Exchangeable cutting tools sit in a rotating socket that steers them along the cut. Design the socket.

Heights are from the underside of its holder:
- Two bearings, bore 50, at 0 to 7 and 47 to 54. Their inner rings are 55 across.
- A toothed pulley, bore 50, at 54 to 77, with an M4 set screw in its hub.
- Tools have a 39.96 shank that passes right through, and a flange that rests at height 88. A drilled dimple in the shank, 5.2 wide, lies 5.5 below the flange.
- An inductive switch, 8 across and with a range of 2 mm, at height 27 points at the socket from 1 mm away and must find one angle.
- It turns at up to 10 rev/s with 2.7 N m at peak. The cut pushes it up with about 450 N.
- Tools are changed often, by hand.
- Yearly quantity: 600.

The shank and the bearings leave a wall of 5 mm, so the part is a plain sleeve. It is turned from hollow C45 bar and hardened, because tools slide in and out of it. The 40 mm bore and the 49.99 mm bearing seat are ground in one holding, so the tool runs true with the bearings.

A 5 mm collar at the lower end, 54 mm across, bears on the lower bearing's inner ring and takes the upward push. But for a relief groove, the rest is one diameter, so bearings and pulley slide on from the top. The pulley's set screw then drives the sleeve and keeps it from dropping out.

A grinding wheel can't make a sharp corner between the seat and the collar. The radius that it leaves can hold the bearing's inner ring off the collar. So the seat has a relief groove at the collar, 2 mm wide and 0.2 mm deep, where the wheel runs out. The lower bearing still sits on 5 of its 7 mm.

The sleeve ends at height 88, where the tool's flange rests. An M5 set screw at 82.5, above the pulley, enters the shank's dimple. It locks the tool and fixes its angle together. At height 27 a single 8.5 mm hole gives the switch its mark.

The model, in CadQuery:

```python
"""Steering sleeve."""

import cadquery as cq

LEAD_IN = 0.5
LIGHT = 0.01
HOLDER_H = 54
INDEX_D = 8.5
SLEEVE_D = 50
SLEEVE_H = 88
SOCKET_D = 40
TOOL_SCREW_Z = 82.5
RELIEF_W, RELIEF_DEPTH = 2, 0.2

r, bore, c = (SLEEVE_D - LIGHT) / 2, SOCKET_D / 2, LEAD_IN
sleeve = (
    cq.Workplane("XZ")
    .polyline([
        (bore, -5), (r + 2, -5), (r + 2, 0),
        (r - RELIEF_DEPTH, 0), (r - RELIEF_DEPTH, RELIEF_W), (r, RELIEF_W),  # the grinding wheel runs out here
        (r, SLEEVE_H - c), (r - c, SLEEVE_H), (bore + 1, SLEEVE_H), (bore, SLEEVE_H - 1),
    ])
    .close()
    .revolve(360, (0, 0), (0, 1))
)

tool_screw = cq.Workplane("YZ", origin=(0, 0, TOOL_SCREW_Z)).circle(5 / 2).extrude(-SLEEVE_D)
index = cq.Workplane("XZ", origin=(0, 0, HOLDER_H / 2)).circle(INDEX_D / 2).extrude(-SLEEVE_D)  # the home switch finds this

result = sleeve.cut(tool_screw).cut(index)
```
